Seals the side cover of a robot's shoulder, behind which a harness moves. IP54 against coolant mist; the cover comes off for service. 400 a year.

Places are (rear, up) in mm from the shoulder axis.

- Cover's edge: a taut line round three circles, radius 91 at (0, 0), 50 at (14, −108) and 50 at (70, −108)
- Its rim is about 4 mm wide, with a boss at each screw
- M4 screws at (58.7, 60.8), (−17.6, 82.7), (−77.8, 33.0), (−70.9, −46.0), (−21.6, −133.0), (77.6, −150.8), (113.5, −108.0) and (97.0, −38.1)
- The housing's face has a round recess of 78 mm radius about the axis, and a harness window from (70, −142) to (102, −107) with 12 mm corners; both stay open
- Gap when screwed down: 0.8 mm

Coolant and grease call for NBR. A sheet of 1 mm pressed into the 0.8 mm gap is squeezed by a fifth, which takes up small unevenness between two milled faces. Cutting it flat from sheet needs no mould.

The outer edge lies 0.6 mm inside the cover's, so the rubber has some room to spread before it shows. The band is 6.4 mm wide. The rim above it is narrower, so the gasket reaches about 3 mm further in and still seals if it is laid a little to one side.

At each of the eight 4.5 mm holes the band widens to leave 3.5 mm of rubber round the hole. On the large arc that brings it to 84.5 − 5.75 = 78.75 mm from the axis, just outside the 78 mm recess. The harness window also lies wholly inside the band.

The model, in FreeCAD:

```python
"""Turret gasket, flat on z = 0: x is to the rear and y is up, with the shoulder axis at (-30, 420)."""

import math
import FreeCAD as App
import Part
from FreeCAD import Vector

SHOULDER = (-30, 420)  # the shoulder axis: x and y in the plane of the sheet
GASKET = 1
CLEARANCE = {3: 3.4, 4: 4.5, 5: 5.5, 6: 6.6, 8: 9, 12: 14}
TURRET_COVER = [(*SHOULDER, 91), (-16, 312, 50), (40, 312, 50)]
SCREW_INSET = 6.5


def ring(pcd, count, start=0, centre=(0, 0)):
    turns = [math.radians(start + 360 * k / count) for k in range(count)]
    return [Vector(centre[0] + pcd / 2 * math.cos(a), centre[1] + pcd / 2 * math.sin(a), 0) for a in turns]


def arcs(outline, inset=0):
    """The outline moved in by inset, as (start, middle, end) for each corner; straight lines join them."""
    ways = []
    for a, b in zip(outline, outline[1:] + outline):
        ways.append(math.atan2(b[1] - a[1], b[0] - a[0]) - math.asin((b[2] - a[2]) / math.dist(a[:2], b[:2])))
    out = []
    for (u, v, r), come, go in zip(outline, ways[-1:] + ways, ways):
        turn = (go - come) % math.tau
        reach = r - inset
        turns = [come, come + turn / 2, go]
        out.append([Vector(u + reach * math.sin(a), v - reach * math.cos(a), 0) for a in turns])
    return out


def loop(outline, inset=0):
    corners, edges = arcs(outline, inset), []
    for (a, m, b), after in zip(corners, corners[1:] + corners):
        edges.append(Part.Arc(a, m, b).toShape())
        edges.append(Part.LineSegment(b, after[0]).toShape())
    return Part.Wire(edges)


TURRET_COVER_SCREWS = [ring(2 * (r - SCREW_INSET), 1, way, (x, z))[0] for (x, z, r), ways in zip(TURRET_COVER, ((46, 102, 157, 213), (215,), (280, 0))) for way in ways]
TURRET_COVER_SCREWS += [(arcs(TURRET_COVER, SCREW_INSET)[0][0] + arcs(TURRET_COVER, SCREW_INSET)[2][2]) * 0.5]  # halfway along the rear side

outline = TURRET_COVER
band = 7
screws = TURRET_COVER_SCREWS
m = 4

window = Part.Face(loop(outline, inset=band)).extrude(Vector(0, 0, GASKET))
window = window.cut([Part.makeCylinder(CLEARANCE[m] / 2 + 3.5, GASKET, p) for p in screws])

seal = Part.Face(loop(outline, inset=0.6)).extrude(Vector(0, 0, GASKET))
seal = seal.cut(window)
seal = seal.cut([Part.makeCylinder(CLEARANCE[m] / 2, GASKET, p) for p in screws])

result = seal
Part.show(result)
```
